- Holds the outer ring of a thin crossed roller bearing, 70 × 86 × 8, in its steel carrier. The bearing carries a welding robot's tool flange.
- Datum: the bearing's front face, on its axis.
- The carrier's front stands 0.2 mm behind the datum. It is 99.96 mm outside, and the cover round it has a 100 mm bore.
- The bearing's outer ring starts at 78.1 mm diameter. A turning nut, 77 mm across, stands in front of the inner ring.
- M3 threads on a 93 mm circle: six in the carrier at 15°, 75°, 135°, 225°, 285° and 345°; six behind it in the wrist, reached through it, at 45°, 105°, 165°, 195°, 255° and 315°.
- Two adjusting screws behind, at (44, 22.4) and (44, −21.6), must stay reachable with a 3 mm key.
- The cover's floor is 5.5 mm ahead.
- Tilting load at the rim: up to 600 N.
- 1,500 a year.

The bearing stands 0.2 mm proud of its carrier, so any flat ring screwed down over it nips the outer ring. That needs no turned step, and a laser-cut plate will do.

It is 3.04 mm thick. With button heads of 1.65 mm on top, the stack is 4.7 mm, under the 5.5 available. Twelve M3 screws 30° or so apart keep a plate this thin pressed down all round; the tilting load pulls on one side and not on all twelve alike, but even the whole 600 N on one screw is well under the 2 kN or so with which a tightened M3 clamps.

The 80 mm bore covers 3 mm of the bearing's outer ring. It stays off the inner ring and leaves 1.5 mm round the turning nut. The outside is 99.5 mm, so the cover slides past.

Two notches, 7 mm wide and open to the rim, lie over the adjusting screws. The key goes in with the bearing still clamped.

S235 is enough here. The screw holes are drilled in a jig and the ring is blackened.

The model, in CadQuery:

```python
"""Presser ring."""

import math
import cadquery as cq

CLEAR = 3.4  # M3


def polar(r, angle):
    return r * math.cos(math.radians(angle)), r * math.sin(math.radians(angle))


def ring(circle, count, start=0):
    return [polar(circle / 2, start + 360 * k / count) for k in range(count)]


T_MODULE = 1
T_RING_TEETH = 74
T_PINION_TEETH = 14
T_OFFSET = T_MODULE * (T_RING_TEETH + T_PINION_TEETH) / 2
ECCENTRIC = 0.4
CARRIER, CARRIER_BORE, PRESSER, NOTCH = 100, 80, 3.04, 7
CARRIER_CIRCLE, CARRIER_ANGLES, PRESSER_ANGLES = 93, (45, 105, 165, 195, 255, 315), (15, 75, 135, 225, 285, 345)
SLEEVE_SCREWS = ring(44, 2, 90)


def notches():
    """Over each of the sleeve's screws, and open to the outside."""
    slots = cq.Workplane("XY")
    for sx, sy in SLEEVE_SCREWS:
        x, y = T_OFFSET + sx, ECCENTRIC + sy
        slots = slots.union(
            cq.Workplane("XY")
            .center(1.1 * x, 1.1 * y)
            .slot2D(0.2 * math.hypot(x, y) + NOTCH, NOTCH, math.degrees(math.atan2(y, x)))
            .extrude(PRESSER)
        )
    return slots


result = (
    cq.Workplane("XY")
    .circle(CARRIER / 2 - 0.25)
    .circle(CARRIER_BORE / 2)
    .extrude(PRESSER)
    .cut(notches())
    .faces(">Z")
    .workplane(origin=(0, 0, 0))
    .pushPoints([polar(CARRIER_CIRCLE / 2, a) for a in CARRIER_ANGLES + PRESSER_ANGLES])
    .hole(CLEAR)
)
```
